To tension a drive belt, an M8 screw pushes the motor's mounting frame away from the driven pulley, and something fixed must hold that screw. It goes on the rear of a steel plate with two M6 threads, 32 mm apart across the screw's direction. The M8 screw runs parallel to the plate, 8 mm behind it and midway between the threads. The frame's edge is 33 mm beyond the line through the M6 threads. The belt's two runs pass on either side, 84 mm apart inside. Reckon with 1.5 kN on the screw; 200 pieces a year.

A plain block does this job: 50 x 20 x 18 mm, milled from S355 and zinc plated. At 50 mm wide it leaves 17 mm to the belt on each side, and its edge stays 23 mm short of the motor's frame.

The M8 thread goes right through the 20 mm height, so the screw has a long hold, and a nut can lock it against the block's face. Its axis is 8 mm from the plate, which leaves 4 mm of steel beneath the thread and keeps the tipping lever short. The 1.5 kN push then lifts the block with 1,500 × 8 / 10 = 1.2 kN, shared by two M6 screws.

Those screws pass through 6.6 mm holes on the 32 mm spacing, with 8.7 mm of steel between each hole and the thread.

The part in CadQuery (millimetres):

```python
"""Tension block."""

import cadquery as cq

CLEARANCE = {6: 6.6, 8: 9, 10: 11}
BLOCK = (50, 20, 18)
BLOCK_PITCH = 32
JACK_H = 8
BLOCK_HOLES = [(side * BLOCK_PITCH / 2, 0) for side in (1, -1)]

block = (
    cq.Workplane("XY")
    .box(*BLOCK, centered=(True, True, False))
    .translate((0, 0, -BLOCK[2]))
    .faces(">Z")
    .workplane(origin=(0, 0, 0))
    .pushPoints(BLOCK_HOLES)
    .hole(CLEARANCE[6])
)
jack_hole = (
    cq.Workplane("XZ")
    .center(0, -JACK_H)
    .circle(8 / 2)
    .extrude(BLOCK[1], both=True)
)

result = block.cut(jack_hole)
```
